Rear compartment of a robot vacuum's slide-out bin. It encloses the blower and lets its air out. Coordinates from the robot's centre at floor level: x across, y to the tail, z up.

- Bay: walls at x = ±67.8 up to y = 122, then flaring. Their tops, at z = 71.8, carry the bin. The robot's outline is a 165 mm radius, its underside z = 10.
- Blower: on the bin's rear wall (y = 95), within x = −31 to 36 and z = 16 to 72, back to y = 131. Its inlet is 24 mm across.
- A cover lies at z = 74. Its 2.6 mm tapping screws enter at z = 24, at (±52, 103) and (±44, 132), up to 10 mm deep. The front pair also clamps two 2.4 mm lugs of the bin on to this part.
- Latch at (0, 152): a 9 mm spring standing on z = 50, a sleeve with a 5 mm bore to guide, a 30 N thumb press.
- A slotted plate, 87 × 10.5 mm and 2 mm thick, sits flush underneath at y = 105.7. Its two 5.7 mm bosses, at x = ±37, reach up to z = 18 and take 2.6 mm tapping screws from above.
- 60,000 a year.

The blower is already on the bin's wall, so this part can be a plain ABS shell that slides over it from behind. It is open at the front and top, with 2 mm walls, and its tail follows the robot's round outline.

Air leaves through two groups of six slots in the rear wall, each about 36 × 2.8 mm at the wall's inner face. Together they give about 1,200 mm², against 450 mm² at the blower's inlet, so they throttle little. The slotted plate in the floor adds a second way out.

A ledge on each side reaches over the bay's walls at z = 71.8 and carries the bin's tail. Four bosses rise to z = 24 for the cover's screws.

Under the latch stands a cross-shaped column up to z = 50. It has about 26 mm² of section, so a 30 N press gives little more than 1 MPa. A thinner cross on top guides the latch's sleeve.

One slide forms the rear slots, and another the open front edge.

The part in build123d (millimetres):

```python
"""Fan housing."""

from functools import cache
from math import asin, atan2, cos, degrees, dist, radians, sin, tan
from build123d import *

SIDES = (1, -1)
DRAFT = 0.6
WALL = 2.0
CORNER_R = 1
THIN_CORNER_R = 0.8
PILOT, CLEAR, BOSS = 2.1, 2.9, 6.0  # for ST2.6 tapping screws
BODY_R = 165
BELLY_Z = 10
BLEND_R = 138
BAND_R = 157.5
BAND_Z = 16
GATE_ROOM = 0.6  # is left beside the vestige of a gate
BIN_WIDE = 67
BIN_GAP = 0.8
FAN_Y = 96.5
BIN_TAIL = [(BIN_WIDE, 122), (68.8, 141), (80, 160)]
RAIL_X = 72
RAIL_Z = 71.8
BIN_TOP = 74
GRILLE_Y, GRILLE_L, GRILLE_W, GRILLE_SLOT, GRILLE_SCREW = 105.7, 87, 10.5, (58, 1.8, 4.4), 37
FAN_SCREWS, FAN_BOSS_Z = [(52, 103), (44, 132)], 24
VENT_X, VENT_L, VENT_Z, VENT_PITCH, VENTS = 38, 36, 34, 5, 6
LATCH_Y = 152
LATCH_SEAT = 50


def polar(r, angle, about=(0, 0)):
    return about[0] + r * cos(radians(angle)), about[1] + r * sin(radians(angle))


def heading(a, b):
    return degrees(atan2(b[1] - a[1], b[0] - a[0]))


def paired(points):
    return [(s * p[0], *p[1:]) for p in points for s in SIDES]


def symmetric(points):
    return [*points, *((-x, y) for x, y in reversed(points))]


def outline(points, r=0):
    """A closed sketch; a point given as [x, y] is the middle of an arc between its neighbours."""
    steps = [(points[k - 1], p, points[(k + 1) % len(points)]) for k, p in enumerate(points)]
    edges = [Edge.make_three_point_arc(before, tuple(p), after) if isinstance(p, list) else Edge.make_line(p, after)
             for before, p, after in steps if not isinstance(after, list)]
    with BuildSketch() as sketch:
        add(Face(Wire(edges)))
        if r:
            fillet(sketch.vertices(), r)
    return sketch.sketch


def span(x0, x1, y0, y1, r=0):
    return outline([(x0, y0), (x1, y0), (x1, y1), (x0, y1)], r)


def patch(at, length, width, r=0, turn=0):
    return Pos(*at) * Rot(Z=turn) * span(-length / 2, length / 2, -width / 2, width / 2, r)


def slot(a, b, width):
    with BuildSketch() as sketch:
        with Locations(((a[0] + b[0]) / 2, (a[1] + b[1]) / 2)):
            SlotCenterToCenter(dist(a, b), width, rotation=heading(a, b))
    return sketch.sketch


def prism(sketch, z0, z1, lean=DRAFT):
    """The sketch at z0, extruded to z1. It narrows on the way by lean degrees a side, and widens if that is negative."""
    with BuildPart() as body:
        extrude(Pos(Z=z0) * sketch, z1 - z0, dir=(0, 0, 1))
        if lean:
            draft([f for f in body.faces() if abs(f.normal_at().Z) < 0.01], Plane((0, 0, z0), z_dir=(0, 0, z1 - z0)), lean)
    return body.part


def post(at, d, z0, z1, lean=DRAFT):
    """A round boss or hole, d across at z0."""
    base, length = Plane((*at, z0), x_dir=(1, 0, 0), z_dir=(0, 0, z1 - z0)), abs(z1 - z0)
    return Solid.make_cone(d / 2, d / 2 - length * tan(radians(lean)), length, base) if lean else Solid.make_cylinder(d / 2, length, base)


def pin(at, d, z0, z1):
    return post(at, d, z0, z1, 0)


def pilot(at, z0, z1, d=PILOT, lean=0):
    """A cored hole for a tapping screw, with its mouth at z0."""
    return post(at, d, z0, z1, lean)


def spun(points):
    """A section (r, z) revolved about z."""
    with BuildPart() as body:
        revolve(Plane.XZ * outline(points), Axis.Z)
    return Rot(Z=97) * body.part


def across(points, x0, x1):
    """A section (y, z) extruded along x."""
    return Plane.YZ * prism(outline(points), x0, x1, 0)


def forward(solid):
    """Stands a feature that is drawn in (x, z) along y: its own z becomes -y."""
    return Plane.XZ * solid


def both(solids):
    return [*solids, *(s.mirror(Plane.YZ) for s in solids)]


def inside_corners(part, least=0):
    """The edges, least long or more, in which two faces of the part meet in a sharp inside corner."""
    normals = {}
    for face in part.faces():
        for edge in face.edges():
            normals.setdefault(edge, []).append(face.normal_at(edge @ 0.5))
    return ShapeList(edge for edge, pair in normals.items()
                     if edge.length >= least and pair[0].get_angle(pair[-1]) > 50 and part.is_inside(edge @ 0.5 + (pair[0] - pair[-1]) * 0.02))


def cove(wall, z, r):
    """The section of a fillet under a ledge at the height z. It stands out from a drafted wall by r, toward minus if that is negative."""
    back, low, side = wall - r / 2, z - abs(r), r / abs(r)
    return [(back, z), (wall + r, z), list(polar(abs(r), 90 + 45 * side, (wall + r, low))), (wall - r / 50, low), (back, low)]


def dish(t, edge, top):
    """The underside of the rear as a solid of revolution, t inside its skin; edge is the rim's outline above the band."""
    radius = ((BAND_R - BLEND_R) ** 2 + (BAND_Z - BELLY_Z) ** 2) / 2 / (BAND_Z - BELLY_Z)
    centre, sweep = (BLEND_R, BELLY_Z + radius), degrees(asin((BAND_R - BLEND_R) / radius))
    rim = [(r - t * a, z + t * b) for r, z, a, b in edge]
    return spun([(0, BELLY_Z + t), (BLEND_R, BELLY_Z + t), list(polar(radius - t, sweep / 2 - 90, centre)), polar(radius - t, sweep - 90, centre),
                 *rim, (rim[-1][0] + (top - rim[-1][1]) * tan(radians(DRAFT)), top), (0, top)])


def tail_plan(grow):
    return [*((x + grow, y - 0.3 * grow) for x, y in BIN_TAIL), (BIN_TAIL[-1][0] + grow, 180)]


def rails(x, y0, y1):
    """The two ledges on which the bin slides on the walls of its bay; their noses are tapered at the side and from below."""
    with BuildPart() as rail:
        add(prism(outline([(x - 0.5, y0), (x + 3, y0 + 1), (RAIL_X, y0 + 8), (RAIL_X, y1), (x - 0.5, y1)]), RAIL_Z, BIN_TOP, 0))
        add(across([(y0 - 1, RAIL_Z), (y0 + 14, RAIL_Z), (y0 - 1, RAIL_Z + 1.3)], x - 1, RAIL_X + 1), mode=Mode.SUBTRACT)
        # their roots are rounded, within the gap to the bay's wall
        add(forward(prism(outline(cove(x + (RAIL_Z - BELLY_Z + 1) * tan(radians(DRAFT)), RAIL_Z, BIN_GAP - 0.1)), -y0 - 14, 1 - y1, 0)))
    return both([rail.part])


def fan_plan(grow, front=0):
    """With front, it runs out through the open side."""
    return outline(symmetric([(BIN_WIDE + grow, FAN_Y - grow - 8 * front), *tail_plan(grow)]))


def fan_body(t, top, front=0):
    with BuildPart() as body:
        add(dish(t, [(161.3, 20.5, 0.75, 0.75), (BODY_R - 0.6, 23, 1, 0.45)], top))
        add(prism(fan_plan(-t, front), BELLY_Z - 1, top, -DRAFT), mode=Mode.INTERSECT)
    return body.part


def grille_plan(grow, longer=0):
    x = (GRILLE_L - GRILLE_W) / 2 + longer
    return slot((-x, GRILLE_Y), (x, GRILLE_Y), GRILLE_W + 2 * grow)


def grille_seat():
    """Its ends leave room for the grille's gate; the two bosses place the grille."""
    return [prism(grille_plan(0.2, GATE_ROOM - 0.2), BELLY_Z - 1, BELLY_Z + WALL, 0), *(post((s * GRILLE_SCREW, GRILLE_Y), BOSS, BELLY_Z, BELLY_Z + 8) for s in SIDES)]


def vents():
    return [forward(prism(patch((s * VENT_X, VENT_Z + k * VENT_PITCH), VENT_L, 2.4, 1.1), -146, -190, -1)) for s in SIDES for k in range(VENTS)]


@cache
def make_fan_housing():
    """The rear of the bin: open at the top and toward the dirt chamber."""
    foot = BELLY_Z + 0.5
    with BuildPart() as seat:
        add([prism(patch((0, LATCH_Y), 10, 1.4, turn=turn), LATCH_SEAT, foot, -DRAFT) for turn in (0, 90)])
        fillet(inside_corners(seat.part), THIN_CORNER_R)
    with BuildPart() as inside:
        add([post(at, BOSS + 1, FAN_BOSS_Z, foot, -DRAFT) for at in paired(FAN_SCREWS)])
        add([prism(grille_plan(2, GATE_ROOM - 0.2), BELLY_Z + 2 * WALL - 0.2, foot, 0), *(post((s * GRILLE_SCREW, GRILLE_Y), BOSS + 3.4, BELLY_Z + 10, foot, -DRAFT) for s in SIDES)])
        add([seat.part, *(prism(patch((0, LATCH_Y), 4.2, 1.1, turn=turn), LATCH_SEAT + 16, LATCH_SEAT, -0.5) for turn in (0, 90))])
        add(fan_body(1, BIN_TOP), mode=Mode.INTERSECT)
    with BuildPart() as housing:
        add(fan_body(0, BIN_TOP))
        add(fan_body(WALL, BIN_TOP + 1, front=1), mode=Mode.SUBTRACT)
        fillet(inside_corners(housing.part), CORNER_R)
        add(vents(), mode=Mode.SUBTRACT)
        add([inside.part, *rails(BIN_WIDE, FAN_Y, BIN_TAIL[0][1])])
        add([*grille_seat(), prism(patch((0, GRILLE_Y), GRILLE_SLOT[0] + 3, GRILLE_W - 2.5), BELLY_Z, BELLY_Z + 5, 0),
             *(pin((s * GRILLE_SCREW, GRILLE_Y), CLEAR, BELLY_Z, BELLY_Z + 11) for s in SIDES),
             *(pilot(at, FAN_BOSS_Z, BELLY_Z + 2.4) for at in paired(FAN_SCREWS))], mode=Mode.SUBTRACT)
    return housing.part


result = make_fan_housing()
```
